At the back of a shelf model tractor, the gearbox ends in a plain wall. This piece adds what a farmer would see there: hydraulic housing, lift arms, lower links and drawbar.

Datum: the wall's outer face on the middle plane, heights from the ground, in mm.

1. The wall is 1.2 thick and splits on the middle plane, so the piece can be laid in before the halves close.
2. An opening in it is 2.4 wide and runs from 16.9 to 19.7 high. Behind it is a hollow 7 wide.
3. A power take-off shaft, 1.8 thick, sticks out 3 at height 15.8 and must stay in view below.
4. The mudguards leave about 22 between them.
5. It is only for show, but must not pull out when the tractor is picked up by it.
6. 30,000 a year; painted.

Because the wall closes round it, the hitch needs no screw. A tongue 2.2 mm wide passes through the opening and ends in a barb 4.8 mm wide, which hooks 1.2 mm behind the wall on each side. Glue takes up the play.

Everything outside is one ABS moulding. A housing 8.4 mm wide at its foot stands 0.1 mm off the wall. From it, two lift arms run back and slope down to the drawbar, about 1 mm thick at the top and 1.5 mm at the foot. The lower links form a flat frame 1.2 mm thick, and its underside at 17 mm clears the take-off shaft by 0.3 mm.

The mould opens up and down and parts under the lower links. The space under the lift arms is open below, so the core can rise into it and no slide is needed. The arms' sides are drafted by 0.8 degrees. The gate is on the tongue, which the chassis hides.

CAD program (OpenSCAD, mm):

```openscad
// Hitch. x runs rearward, with the wall's outer face at x = TAIL_X, not 0; z is the height from the ground.

$fn = 96;
eps = 0.01;

RIB_DRAFT = 0.8;
PLAY = 0.1;
ROOM = 0.2;
TAIL_X = 62;
TAIL_WALL = 1.2;
HITCH_Z = 17;
HITCH_TOP = 34.4;
HITCH_END = 75.2;
HOUSING_X = 65;
HOUSING_HALF = 4.2;
LIFT_Y = 3;
LIFT_T = 1.5;
LINK_T = 1.2;
HITCH_SIDE = [[TAIL_X, HITCH_Z], [74.4, HITCH_Z], [74.4, 20], [69.4, 32.8], [63, HITCH_TOP], [TAIL_X, HITCH_TOP]];
HITCH_WINDOW = [[63.8, HITCH_Z - eps], [73.4, HITCH_Z - eps], [68.5, 31.6], [64.4, 32.2]];
LOWER_LINK = [[62.2, 0], [62.2, 5.8], [HITCH_END, 7.4], [HITCH_END, 0], [73, 0], [73, 6], [63.6, 4.8], [63.6, 0]];
TONGUE_HALF = 1.1;
TONGUE_H = 2.6;
BARB_HALF = 2.4;

barb_x = TAIL_X - TAIL_WALL - ROOM;

lift_in = LIFT_Y - LIFT_T / 2;
lift_out = LIFT_Y + LIFT_T / 2;
lift_end = HITCH_END + LIFT_T / 2;

housing_h = HITCH_TOP - HITCH_Z + 1; // the side profile trims the top
draft = housing_h * tan(RIB_DRAFT);

// A prism across the hitch from its outline seen from the side.
module side_profile() {
    rotate([90, 0, 0])
        linear_extrude(4 * HOUSING_HALF, center = true)
            difference() {
                polygon(HITCH_SIDE);
                polygon(HITCH_WINDOW);
            }
}

// A block that narrows upward by the draft on every side.
module drafted_block(x0, x1, half) {
    length = x1 - x0;
    translate([(x0 + x1) / 2, 0, 0])
        linear_extrude(housing_h, scale = [1 - 2 * draft / length, 1 - draft / half])
            square([length, 2 * half], center = true);
}

// A cutter that widens upward by the draft, with conical corners.
module drafted_gap(x0, x1, y0, y1) {
    hull()
        for (x = [x0, x1], y = [y0, y1])
            translate([x, y, -eps])
                cylinder(h = housing_h + eps, r1 = 0, r2 = draft);
}

// hydraulic housing, lift arms and lift rods
module housing() {
    intersection() {
        translate([0, 0, HITCH_Z])
            difference() {
                drafted_block(TAIL_X + PLAY, lift_end, HOUSING_HALF);
                // between the lift arms
                translate([0, 0, 0])
                    drafted_gap(HOUSING_X, lift_end + 1, -lift_in, lift_in);
                // outside the lift arms
                for (side = [0, 1])
                    mirror([0, side, 0])
                        drafted_gap(HOUSING_X, lift_end + 1, lift_out, HOUSING_HALF + 1);
            }
        side_profile();
    }
}

// lower links and drawbar
module links() {
    translate([0, 0, HITCH_Z])
        linear_extrude(LINK_T)
            union() {
                polygon(LOWER_LINK);
                mirror([0, 1]) polygon(LOWER_LINK);
            }
}

// tongue that hooks behind the chassis's rear wall
module tongue() {
    translate([barb_x - eps, -TONGUE_HALF, HITCH_Z])
        cube([TAIL_X + TAIL_WALL - barb_x + eps, 2 * TONGUE_HALF, TONGUE_H]);
    // barb
    translate([barb_x - TAIL_WALL, -BARB_HALF, HITCH_Z])
        cube([TAIL_WALL, 2 * BARB_HALF, TONGUE_H]);
}

union() {
    housing();
    links();
    tongue();
}
```
